Joins a robot joint's gear to the next link's port. Heights run from the port's floor toward the gear; 3,000 a year.

- Port: recess 109 mm across, 5 mm deep. Fourteen M4 hexagon screws stay in it, on a 98 mm circle every 22.5° except 0° and 180°. Heads with washers are 8.1 mm wide and 3.6 mm high. The joint must come off with these screws only loosened, by a spanner from the side.
- A radial M2.5 screw at 0°, 2.3 mm up, fixes the angle.
- Gear: face at 18 mm, 40 mm pilot bore, eight M6 threads 11 mm deep on a 64 mm circle, 15° either side of each 45° diagonal. Only the inner 84 mm of its face turns with the flange. The seal and ring round that stand still, from 18.5 mm up, and so does the housing, whose 110 mm mouth begins at 12.5 mm.
- Wire hub: disc 36 x 2 mm, flush with the port's floor; 22 mm boss; four M2.5 screws on 29 mm.
- A rubber band needs 111.4 mm lips. A cover ring, 104 mm bore, snaps on above with a 0.5 mm bead.
- Peak 207 N m, twisting or tilting.

The port's screws must stay in place, so the flange works as a bayonet. Each head passes an 8.6 mm keyhole, and an 8° twist brings it over a 4.3 mm slot. The slotted plate is 6 mm thick. Above it a 4.5 mm groove lets the spanner in, and leaves 0.9 mm over the heads, enough to loosen them by one 0.7 mm turn.

The groove runs in to an 82 mm neck. Inside that, the eight M6 heads sink 7 mm deep, so they stay clear of the port's floor. They leave 11 mm of metal under the heads, and M6x20 screws enter the gear by 9 mm. At about 9 kN each and a friction of 0.15 they hold 8 × 9 × 0.15 × 32 = 346 N m, above the 207 N m peak.

I turn it from 6061-T6, since nearly every face is round and the pilot must run true. Keyholes and screw holes are milled afterwards. A groove 0.6 mm deep takes the cover ring's bead.

The model, in CadQuery:

```python
"""Large output flange. The port's floor, from which the brief counts heights, is at z = -75.5; z runs toward the gear."""

import math
import cadquery as cq

SHOULDER_OFFSET = 140.5
# housing
port_x = 70
# bayonet coupling
spigot_d, recess, key_plate, lip_d, neck_d, groove = 109, 5, 6, 111.4, 82, 4.5
stud, stud_r, stations, keyhole_d, twist = 4, 49, 16, 8.6, 8
# output flange and wire tube
back_d, back_z = 104, -60.5
flange_screw, flange_screw_r, flange_seat = 6, 32, 7
hub_d, hub_screw, hub_screw_r = 36, 2.5, 14.5
pilot_d, hub_boss_d = 40, 22
# strain wave gear with its crossed roller bearing
output_z = -57.5
roller_r = 42

SLIP = 0.02
SPIGOT_PLAY = 0.1
EDGE = 0.4
PILOT = 2
LIP = 0.8
SNAP, SNAP_W = 0.5, 1.2
LOCATOR = 2.5
LOCATOR_Z = 2.3
MARK_W, MARK_DEPTH = 6, 2
FLANGE_SCREWS_AT = [quarter + side for quarter in (45, 135, 225, 315) for side in (-15, 15)]
HUB_SCREWS_AT = (0, 90, 180, 270)
HUB_T = 2

face_z = port_x - recess - SHOULDER_OFFSET
cover_z = face_z + key_plate + groove + LIP
studs_at = [360 / stations * k for k in range(stations) if k % (stations // 2)]
PITCH = {2: 0.4, 2.5: 0.45, 3: 0.5, 4: 0.7, 6: 1, 8: 1.25}
CLEAR = {2: 2.4, 2.5: 2.9, 3: 3.4, 4: 4.5, 6: 6.6, 8: 9}
SINK = {3: 6, 4: 8, 6: 11}


def tan(angle):
    return math.tan(math.radians(angle))


def polar(r, angle):
    return r * math.cos(math.radians(angle)), r * math.sin(math.radians(angle))


def outline(points):
    """The corners of a profile; a third number chamfers that corner."""
    corners = []
    for k, (r, z, *edge) in enumerate(points):
        for other in (points[k - 1], points[(k + 1) % len(points)]) if edge else ():
            share = edge[0] / math.dist((r, z), other[:2])
            corners.append((r + (other[0] - r) * share, z + (other[1] - z) * share))
        if not edge:
            corners.append((r, z))
    return corners


def spun(points):
    return cq.Workplane("XZ").polyline(outline(points)).close().revolve(360, (0, 0, 0), (0, 1, 0))


def drill_depth(d, depth):
    return depth + 2 * PITCH[d]


def tapped(d, depth):
    """A blind tapped hole going down from z = 0."""
    core, floor = (d - PITCH[d]) / 2, drill_depth(d, depth)
    return spun([(0, 0), (0, -floor - core * tan(20)), (core, -floor), (core, -depth), (d / 2, -depth), (d / 2, 0)])


def key_plate_profile(z):
    """The male half of a coupling, from its face at z to the root of the spanner groove."""
    r = (spigot_d - SPIGOT_PLAY) / 2
    return [(r, z, EDGE), (r, z + key_plate - LIP), (lip_d / 2, z + key_plate - LIP), (lip_d / 2, z + key_plate), (neck_d / 2, z + key_plate)]


def key_plate_cuts():
    """Keyholes, the alignment notch and the thread of the locating screw."""
    w = (CLEAR[stud] - 0.2) / 2
    inner, outer = stud_r - w, stud_r + w
    keyhole = (
        cq.Workplane("XY")
        .moveTo(outer, 0)
        .threePointArc(polar(outer, twist / 2), polar(outer, twist))
        .lineTo(*polar(inner, twist))
        .threePointArc(polar(inner, twist / 2), (inner, 0))
        .threePointArc((stud_r, -w), (outer, 0))
        .close()
        .extrude(key_plate)
        .union(cq.Workplane("XY").moveTo(*polar(stud_r, twist)).circle(keyhole_d / 2).extrude(key_plate))
    )
    mark = cq.Workplane("XY").moveTo(MARK_DEPTH - (spigot_d + MARK_W) / 2, 0).circle(MARK_W / 2).extrude(recess - 1)
    locator = tapped(LOCATOR, 7).rotate((0, 0, 0), (0, 1, 0), 90).translate((spigot_d / 2, 0, LOCATOR_Z))
    return [*[keyhole.rotate((0, 0, 0), (0, 0, 1), angle) for angle in studs_at], mark, locator]


def output_flange_profile():
    neck, back, bore = neck_d / 2, face_z + key_plate + groove, hub_boss_d / 2
    hub, pilot, root = roller_r - 1, (pilot_d - SLIP) / 2, back_d / 2 - SNAP - 0.1
    return [(bore, face_z + HUB_T, EDGE), (hub_d / 2 + 0.1, face_z + HUB_T), (hub_d / 2 + 0.1, face_z), *key_plate_profile(face_z),
            (neck, back), (lip_d / 2, back), (lip_d / 2, cover_z), (root, cover_z), (root, cover_z + SNAP_W),
            (back_d / 2, cover_z + SNAP_W), (back_d / 2, back_z, EDGE), (hub, back_z), (hub, output_z, EDGE),
            (pilot, output_z), (pilot, output_z + PILOT, EDGE), (bore, output_z + PILOT)]


flange = spun(output_flange_profile())
for tool in key_plate_cuts():
    flange = flange.cut(tool.translate((0, 0, face_z)))

flange = (
    flange.faces("<Z")
    .workplane(origin=(0, 0, face_z))
    .pushPoints([polar(flange_screw_r, angle) for angle in FLANGE_SCREWS_AT])
    .cboreHole(CLEAR[flange_screw], SINK[flange_screw], flange_seat)
)

hub_thread = tapped(hub_screw, 5).rotate((0, 0, 0), (1, 0, 0), 180)
for angle in HUB_SCREWS_AT:
    flange = flange.cut(hub_thread.translate((*polar(hub_screw_r, angle), face_z + HUB_T)))

result = flange
```
